A scissor across each end of a bench seat keeps it level from front to back while it is raised. This is the straight one of its two arms. All places are measured along the arm from the middle pivot.

- At 0: it turns on an 8 mm rivet shoulder, which leaves 3.8 mm between its head and the other arm.
- At 106 mm either way: a rivet with a 6 mm shank is clenched fast to the arm and turns or slides in the seat's or the base's plate.
- Worst load: a player on one corner of the seat bends the arm edgewise with 75 N m at the middle pivot.
- Play at the middle shows as rocking of the seat, so keep it near 0.1 mm.
- Dry rooms, no upkeep. The yearly need is 40,000.

All the bending is edgewise and greatest at the middle, just where the pivot hole weakens the arm. So I use flat strip on edge, 25 mm wide and 3 mm thick. Less the hole, its section modulus is 302 mm³, and 75 N m gives 248 MPa. S355 yields at 355 MPa, so mild steel would be too weak and this has a margin of 1.4.

The 3 mm thickness also leaves 0.8 mm of side play under the rivet's head, enough to turn freely.

The middle hole is 8.1 mm, for 0.1 mm of play on the shoulder. The end holes are 6.2 mm, as those shanks are upset tight in them.

The ends are full rounds about the end holes, so no corner swings out. A flat shape with three holes can be blanked and pierced at one stroke in a compound die, which holds the pivot distances from arm to arm. It is then zinc-plated.

CAD program (FreeCAD, mm):

```python
"""Flat arm."""

import FreeCAD as App
import Part
from FreeCAD import Vector

PIVOT_D = 8
SHANK_D = 6
PLAY = 0.1
PIVOT_HOLE = PIVOT_D + PLAY
SHANK_HOLE = SHANK_D + 0.2
SHEET = 3
ARM_L = 212
ARM_W = 25
FLAT_ARM_HOLES = [(-ARM_L / 2, SHANK_HOLE), (0, PIVOT_HOLE), (ARM_L / 2, SHANK_HOLE)]
width = ARM_W
holes = FLAT_ARM_HOLES
thickness = SHEET

first, last = holes[0][0], holes[-1][0]
r = width / 2
outline = Part.Wire([
    Part.LineSegment(Vector(r, first, 0), Vector(r, last, 0)).toShape(),
    Part.Arc(Vector(r, last, 0), Vector(0, last + r, 0), Vector(-r, last, 0)).toShape(),
    Part.LineSegment(Vector(-r, last, 0), Vector(-r, first, 0)).toShape(),
    Part.Arc(Vector(-r, first, 0), Vector(0, first - r, 0), Vector(r, first, 0)).toShape(),
])
bar = Part.Face(outline).extrude(Vector(0, 0, thickness))
for y, diameter in holes:
    bar = bar.cut(Part.makeCylinder(diameter / 2, thickness + 2, Vector(0, y, -1)))

result = bar
Part.show(result)
```
